Holds three sensors behind a spindle's rear bearings, and clamps the bearings' outer rings. Datum: rear face of the outer ring; distances run rearward.

- Outer ring: 68 mm outside. It sits in a case whose face is at 1.4 mm, with three M4 threads at radius 42, at 60, 180 and 300 degrees. The bearing pair may be 0.5 mm narrow.
- Turning lock nut: 58 mm, from 0 to 14 mm. One sensor looks at it at 7 mm, 0 degrees.
- Drawbar rim: 37 mm. Sensors at 21 mm (-20 degrees) and 29 mm (+20 degrees), each adjustable 2 mm both ways on a slider held by an M3 screw 11 mm ahead of it.
- Sensors: M5x0.5, 34 mm long, set and changed from the 0 degree side.
- Room: 130 mm bore; a piston comes to 35 mm with its 48 mm hub, and to 38 mm with its rim.
- 400 a year.

The carrier is one aluminium ring, turned from tube, that does both jobs. A 68 mm spigot, 2 mm long, presses on the outer ring. The main face then stands 0.6 mm off the case, more than a narrow bearing pair can take up, so the screws always clamp the bearings.

The 62 mm bore clears the turning nut by 2 mm. Outside it is 92 mm, with three flats milled 42 mm from the axis, one square to each sensor. The wall there is 11 mm, which gives the fixed sensor a long M5x0.5 thread. The other two sensors pass through 6 mm slots. These run out at the rear end, so a cutter mills them in one straight pass, and they leave the 2 mm of adjustment each way. The body is 30 mm long and ends 3 mm short of the piston's hub and 6 mm short of its rim, so the 4 mm heads of the M4 screws clear the rim by 2 mm.

The model, in OpenSCAD:

```openscad
// Sensor carrier. z = 0 is its main face, 2 mm behind the outer ring's rear face; z runs rearward.
// Names in _Z, and the first figure of each sensor, are places along the spindle, where that ring's face lies at 330.

$fn = 180;
eps = 0.01;

// Threads: [d, core]
M3 = [3, 2.5];
M5_FINE = [5, 4.5];
DRILL_POINT = 140;
CLEAR_M4 = 4.5;
FIT = 0.04;
REAR_OD = 68;
REAR_WIDTH = 15;
REAR_Z = 294;
REAR_SPACER = 6;
REAR_NUT_Z = REAR_Z + 2 * REAR_WIDTH + REAR_SPACER;
DRAW_STROKE = 8;
RIM_Z = 359;
CARRIER_Z = 332;
CARRIER_LENGTH = 30;
CARRIER_D = 92;
CARRIER_BORE = 62;
CARRIER_CHAMFER = 0.5;
CARRIER_FLAT = 42;
CARRIER_SCREW_R = 42;
CARRIER_SCREWS = [60, 180, 300];
SENSOR_SLOT = 6;
SETTING = 2;
SENSORS = [[337, 0], [RIM_Z - DRAW_STROKE, -20], [RIM_Z, 20]];  // turning, open, clamped on a holder; the last two slide by SETTING each way
SLIDER_PITCH = 11;
SENSOR_HOLE_DEPTH = 15;
SENSOR_THREAD_DEPTH = 13;

// Revolved body, with the collar that clamps the outer rings
module body() {
    collar_r = (REAR_OD - FIT) / 2;
    collar_z = REAR_NUT_Z - CARRIER_Z;
    rotate_extrude()
        polygon([
            [CARRIER_BORE / 2, collar_z],
            [collar_r - CARRIER_CHAMFER, collar_z],
            [collar_r, collar_z + CARRIER_CHAMFER],
            [collar_r, 0],
            [CARRIER_D / 2, 0],
            [CARRIER_D / 2, CARRIER_LENGTH],
            [CARRIER_BORE / 2, CARRIER_LENGTH]
        ]);
}

// Hole along +z that ends in a drill's point, with a thread at the mouth
module drilled(thread, depth, thread_depth) {
    d = thread[0];
    core = thread[1];
    rotate_extrude()
        polygon([
            [0, -eps],
            [d / 2, -eps],
            [d / 2, thread_depth],
            [core / 2, thread_depth],
            [core / 2, depth],
            [0, depth + core / 2 / tan(DRILL_POINT / 2)]
        ]);
}

// Threaded hole from a sensor's flat towards the axis
module sensor_hole(sensor, ahead, thread) {
    rotate([0, 0, sensor[1]])
        translate([CARRIER_FLAT, 0, sensor[0] - ahead - CARRIER_Z])
            rotate([0, -90, 0])
                drilled(thread, SENSOR_HOLE_DEPTH, SENSOR_THREAD_DEPTH);
}

difference() {
    body();

    // Screw holes
    for (a = CARRIER_SCREWS)
        rotate([0, 0, a])
            translate([CARRIER_SCREW_R, 0, -eps])
                cylinder(d = CLEAR_M4, h = CARRIER_LENGTH + 2 * eps);

    // Flats for the sensors
    for (s = SENSORS)
        rotate([0, 0, s[1]])
            translate([CARRIER_FLAT, -25, -eps])
                cube([10, 50, CARRIER_LENGTH + 2 * eps]);

    // Slots for the sliding sensors
    for (i = [1, 2])
        rotate([0, 0, SENSORS[i][1]])
            translate([CARRIER_FLAT - 15, -SENSOR_SLOT / 2,
                       SENSORS[i][0] - SETTING - SENSOR_SLOT / 2 - CARRIER_Z])
                cube([30, SENSOR_SLOT, CARRIER_LENGTH]);

    sensor_hole(SENSORS[0], 0, M5_FINE);
    for (i = [1, 2])
        sensor_hole(SENSORS[i], SLIDER_PITCH, M3);
}
```
